Needed: the flexible part of a vacuum cup that lifts filled film bags, 20,000 a year. Depths are in mm below the underside of its metal adapter.

- Adapter: a recess 21 across and 3 deep, its mouth chamfered 0.5. A screwed-in sleeve leaves a 1.4 gap under the recess floor for clamping and sealing.
- Sleeve: enters from the bag side. Its thread is 16 across, its head 18.2 down to 1.5, and its guide 16.8 down to 10.5. Flat bags must never touch it.
- Lift 6.9 N at 0.4 bar of vacuum, with 3.5 times that as theoretical pull. Side load 5.5 N, taken on the guide when shut.
- Seal on level bags varying 8 in height and on 15° slopes varying 3. Allow 3 to settle on the level and 1.5 on a slope.
- Room: 30 deep, 35 across.
- Seams reach 120 °C; food-contact grade; creased film.

At 120 °C nitrile is out, so this is silicone, 60 Shore A, compression moulded. The pull needs 601 mm², a 27.7 mm circle; a 30 mm lip gives 707 mm² and lets the seal line wander. Its edge thins to 0.4 mm to follow creases.

The slope sets the stroke: 5.5 mm to close, 3 mm of height error and 4 mm more on the high side make 12.5 mm. Four folds of 5.7 mm pitch give 14 mm in a height of 26 mm, and shut 1.5 mm clear of the guide. A fifth would need 31.7 mm.

Flanks are 1 mm thick. Bands at the crests and 2 mm ribs inside the roots keep the open folds round. The ribs' 18.6 mm bore clears the sleeve's head and bears on the guide when shut. It stretches by 44% coming off the mould's core.

The neck ends in a 1.8 mm inward flange, squeezed by 22% in the 1.4 mm gap. Its 16.2 mm hole lets the thread through.

CAD program (CadQuery, mm):

```python
"""Bellows, as moulded. Its lip lies on z = 0 and the adapter's underside on z = 26."""

import math
import cadquery as cq

BELLOWS_H = 26  # below the adapter
LIP_D = 30
LIP_EDGE = 0.4
LIP_LAND = 0.25  # flat under the edge
FOLDS = 4
FOLD_PITCH = 5.7
LOWEST_CREST = 5.8
CREST_D = 30
TOP_CREST_D = 30.6
BAND_H = 2
BAND_W = 0.9
BAND_R = 0.6
BAND_BLEND = 0.6
FLANK_ANGLE = 33
WALL = 1
FOLD_R = 0.5  # inside every bend
RIB_BORE = 18.6  # a rib inside each root; ribs and bands keep the open folds round under vacuum
RIB_H = 2  # no higher than a shut fold, so it costs no stroke
RIB_R = 0.9
RIB_BLEND = 1
CROWN_T = 2.5  # the solid top of the highest fold, on which the others stack
NECK_D = 20.8  # slips into the adapter's recess
NECK_BORE = 18.4
NECK_H = 3
FLANGE_T = 1.8  # the neck's inward flange, which seals on the recess's floor
FLANGE_HOLE = 16.2  # the sleeve's thread passes without stretching it
FLANGE_R = 0.3
SEAM_W = 0.2  # the line that the mould's splits leave down each side
SEAM_H = 0.05
SLOPE = math.tan(math.radians(FLANK_ANGLE))
CRESTS = [LOWEST_CREST + k * FOLD_PITCH for k in range(FOLDS)]
ROOTS = [z - FOLD_PITCH / 2 for z in CRESTS]
FLANK_OUT = CREST_D / 2 - BAND_W
ROOT_OUT = FLANK_OUT - (FOLD_PITCH - BAND_H) / 2 / SLOPE
ROOT_IN = ROOT_OUT - WALL / math.sin(math.radians(FLANK_ANGLE))
CREST_IN = ROOT_IN + FOLD_PITCH / 2 / SLOPE
RIB_FOOT = ROOT_IN + RIB_H / 2 / SLOPE
CROWN_UNDER = BELLOWS_H - CROWN_T
NECK_FOOT = CRESTS[-1] + BAND_H / 2 + (FLANK_OUT - NECK_D / 2) * SLOPE
NECK_TOP = BELLOWS_H + NECK_H
FLANGE_UNDER = NECK_TOP - FLANGE_T


def corners(wire, points):
    """The wire's vertices at these (radius, height) points."""
    return [v for v in wire.Vertices() if any(math.dist((v.X, v.Y), p) < 1e-4 for p in points)]


outside, inside, band_edges, band_feet, rib_edges, rib_feet = [], [], [], [], [], []
for root, crest in zip(ROOTS, CRESTS):
    radius = (TOP_CREST_D if crest == CRESTS[-1] else CREST_D) / 2
    low, high = crest - BAND_H / 2, crest + BAND_H / 2
    under, over = root - RIB_H / 2, root + RIB_H / 2
    outside += [(ROOT_OUT, root), (FLANK_OUT, low), (radius, low), (radius, high), (FLANK_OUT, high)]
    inside += [(RIB_FOOT, under), (RIB_BORE / 2, under), (RIB_BORE / 2, over), (RIB_FOOT, over), (CREST_IN, crest)]
    band_edges += [(radius, low), (radius, high)]
    band_feet += [(FLANK_OUT, low), (FLANK_OUT, high)]
    rib_edges += [(RIB_BORE / 2, under), (RIB_BORE / 2, over)]
    rib_feet += [(RIB_FOOT, under), (RIB_FOOT, over)]
lip = [(LIP_D / 2 - LIP_LAND, 0), (LIP_D / 2, 0), (LIP_D / 2, LIP_EDGE)]
neck = [(NECK_D / 2, NECK_FOOT), (NECK_D / 2, NECK_TOP)]
flange = [(FLANGE_HOLE / 2, NECK_TOP), (FLANGE_HOLE / 2, FLANGE_UNDER), (NECK_BORE / 2, FLANGE_UNDER)]
crown = [(NECK_BORE / 2, CROWN_UNDER), (CREST_IN - (CROWN_UNDER - CRESTS[-1]) / SLOPE, CROWN_UNDER)]
seam_back = [(r - WALL / 2, z) for r, z in outside[:-2]]

profile = [*lip, *outside, *neck, *flange, *crown, *reversed(inside)]
wall = cq.Wire.makePolygon([cq.Vector(r, z, 0) for r, z in profile], close=True)
for points, fillet_r in [
    # Ring hinges at the roots and crests
    ([(ROOT_OUT, z) for z in ROOTS] + [(CREST_IN, z) for z in CRESTS], FOLD_R),
    # Bands
    (band_edges, BAND_R),
    (band_feet, BAND_BLEND),
    # Ribs
    (rib_edges, RIB_R),
    (rib_feet, RIB_BLEND),
    # Neck
    (neck + crown, FOLD_R),
    (flange, FLANGE_R),
]:
    wall = wall.fillet2D(fillet_r, corners(wall, points))
bellows = cq.Workplane("XZ").placeSketch(cq.Sketch().face(wall)).revolve(360, (0, 0, 0), (0, 1, 0))

# Seams, from above the lip's edge to the top band
seam_zone = (
    cq.Workplane("YZ")
    .polyline([
        (LIP_D / 2 - WALL, 2 * LIP_EDGE),
        (LIP_D, 2 * LIP_EDGE),
        (LIP_D, CRESTS[-1] - BAND_H / 2),
        *reversed(seam_back),
    ])
    .close()
    .extrude(SEAM_W, both=True)
)
seam = (
    cq.Workplane("YZ")
    .placeSketch(cq.Sketch().face(wall.offset2D(SEAM_H, "arc")[0]))
    .extrude(SEAM_W / 2, both=True)
    .intersect(seam_zone)
)

result = bellows.union(seam).union(seam.mirror("XZ"))
```
